- Drives a robot's tool axis through an offset ring gear. Datum: plane through the ring's axis, square to the shaft; levels run rearward.
- Ring: 38 teeth between radii 36 and 46 mm, cut for a right-hand 38° pinion of normal module 2, ratio 38:7. The shaft passes 20 mm beside the ring's axis, with the tooth tops 7.6 mm below its own.
- A second ring turns under the shaft at levels 51 to 67, its top 11.6 mm below the shaft's axis.
- Housing: 26 mm way from 69 to 92, entered from the rear.
- Two angular contact bearings, 20 × 42 × 12, at 92 and 140.
- Spur wheel: 17 mm bore, levels 152 to 168, key 5 × 5 × 14. A wall stands at 190.
- Peak torque 9.7 N m, up to 2,070 rpm, both ways; greased.
- 3,000 a year.

The pinion overhangs its bearings and must reach across another gear, so it is one piece with its shaft: 16MnCr5 bar, turned, hobbed and case-hardened but for the thread. The journal is ground and the teeth lapped with their ring.

Seven teeth run from 25 to 44 mm, past both ends of the contact. They are 22.6 mm over the tips and so pass the 26 mm way.

Behind them the neck is 13.4 mm thick, just under the roots, to let the hob run out. At 62 mm it grows to 22.56 mm through a 2.5 mm fillet and clears the second ring by 0.3 mm. The neck is the weak place. Side force and thrust at peak give (1,200 × 26 + 850 × 8.9) / 236 = 165 MPa.

A 25.5 mm shoulder stops the first bearing. An M15 × 1 nut clamps wheel, bearings and spacer against it. The 20 mm journal ends 0.5 mm short, so the nut's force reaches the bearing.

The model, in CadQuery:

```python
"""J6 pinion shaft."""

import math
import cadquery as cq

LEAD_IN = 0.5
BACKLASH = 0.1
NECK_R = 2.5
MODULE, TEETH, START, END, SHIFT, HELIX = 2, 7, 25, 44, 0.2, 38
WHEEL_BORE = 17
PINION_NECKS = [(13.4, 62), (22.56, 88)]  # just under the roots for the cutter's run-out, then as thick as the tips
PINION_BEARING_BORE, PINION_BEARING_X = 20, (92, 140)  # angular contact, back to back; shoulder and keeper clamp the outer rings and their spacer, the nut the inner ones
KEY_WIDTH, KEY_HEIGHT, KEY_LENGTH, KEY_SUNK = 5, 5, 14, 3
PINION_NUT_BORE = 15
PINION_SHANK = [(25.5, PINION_BEARING_X[0]), (PINION_BEARING_BORE, 151.5), (WHEEL_BORE, 167.5), (PINION_NUT_BORE, 176)]
PINION_RELIEF = (13.4, 167.5, 169)
PINION_KEY_AT = 159.5

pitch_radius = MODULE * TEETH / 2 / math.cos(math.radians(HELIX))
tip_radius = pitch_radius + MODULE * (1 + SHIFT)
root_radius = tip_radius - 2.25 * MODULE
twist = math.degrees(math.tan(math.radians(HELIX)) / pitch_radius)  # degrees a millimetre along the gear


def polar(radius, angle):
    return radius * math.cos(math.radians(angle)), radius * math.sin(math.radians(angle))


def spaced(first, last, count):
    return [first + (last - first) * k / (count - 1) for k in range(count)]


def contour(steps, lead=LEAD_IN):
    """Points (radius, level) along turned steps, with a lead-in on every corner that stands out."""
    start, points = steps[0], []
    radii = [-math.inf, *(d / 2 for d, _ in steps[1:]), -math.inf]
    for before, r, after, (_, end) in zip(radii, radii[1:], radii[2:], steps[1:]):
        first, last = (r - other > 1.5 * lead and end - start > 2.5 * lead for other in (before, after))
        points += [(r - lead, start), (r, start + lead)] if first else [(r, start)]
        points += [(r, end - lead), (r - lead, end)] if last else [(r, end)]
        start = end
    return points


def revolved(points):
    """A solid of revolution about z, from points (radius, level)."""
    return cq.Workplane("XZ").polyline(points).close().revolve(360, (0, 0, 0), (0, 1, 0))


def half_tooth(radius):
    """Half the angle that a tooth fills at a radius, in radians."""
    slope = math.tan(math.radians(20))
    across = math.atan(slope / math.cos(math.radians(HELIX)))
    here = math.acos(min(pitch_radius * math.cos(across) / radius, 1))
    return (math.pi / 2 + 2 * SHIFT * slope) / TEETH - BACKLASH / 4 / pitch_radius + math.tan(across) - across - math.tan(here) + here


def toothed(plane):
    """The gear's cross-section on a workplane, with a tooth on its x axis."""
    step = 360 / TEETH
    flank = [(r, math.degrees(half_tooth(r))) for r in spaced(root_radius, tip_radius, 7)]
    section = plane.moveTo(*polar(root_radius, -flank[0][1]))
    for at in (k * step for k in range(TEETH)):
        rising, falling = [polar(r, at - a) for r, a in flank], [polar(r, at + a) for r, a in flank[::-1]]
        section = (
            section.spline(rising[1:], includeCurrent=True)
            .threePointArc(polar(tip_radius, at), falling[0])
            .spline(falling[1:], includeCurrent=True)
            .threePointArc(polar(root_radius, at + step / 2), polar(root_radius, at + step - flank[0][1]))
        )
    return section.close()


def helical_teeth():
    start = cq.Workplane("XY", origin=(0, 0, START)).transformed(rotate=(0, 0, twist * START))
    gear = toothed(start).twistExtrude(END - START, twist * (END - START))
    for z, way in ((START, 1), (END, -1)):
        gear = gear.cut(
            revolved([(tip_radius - LEAD_IN - 1, z - way), (tip_radius + 1, z - way), (tip_radius + 1, z + way * (LEAD_IN + 1))])
        )
    return gear


steps = [END - 2 * LEAD_IN, *PINION_NECKS, *PINION_SHANK]
shaft = revolved([(0, steps[0]), *contour(steps), (0, steps[-1][1])])

neck_diameter, neck_end = PINION_NECKS[0]
shaft = (
    shaft.edges("%CIRCLE")
    .filter(lambda e: math.dist((2 * e.radius(), e.Center().z), (neck_diameter, neck_end)) < 1e-3)
    .fillet(NECK_R)
)

relief_diameter, relief_start, relief_end = PINION_RELIEF
relief = (
    cq.Workplane("XY", origin=(0, 0, relief_start))
    .circle(relief_diameter / 2 + 2)
    .circle(relief_diameter / 2)
    .extrude(relief_end - relief_start)
)
shaft = shaft.cut(relief).union(helical_teeth())

# A parallel key where it lies in a shaft along z, on the +x side.
key = (
    cq.Workplane("YZ", origin=(WHEEL_BORE / 2 - KEY_SUNK, 0, PINION_KEY_AT))
    .rect(KEY_WIDTH, KEY_LENGTH)
    .extrude(KEY_HEIGHT)
    .edges("|X")
    .fillet(KEY_WIDTH / 2 - 0.01)
)
result = shaft.cut(key)
```
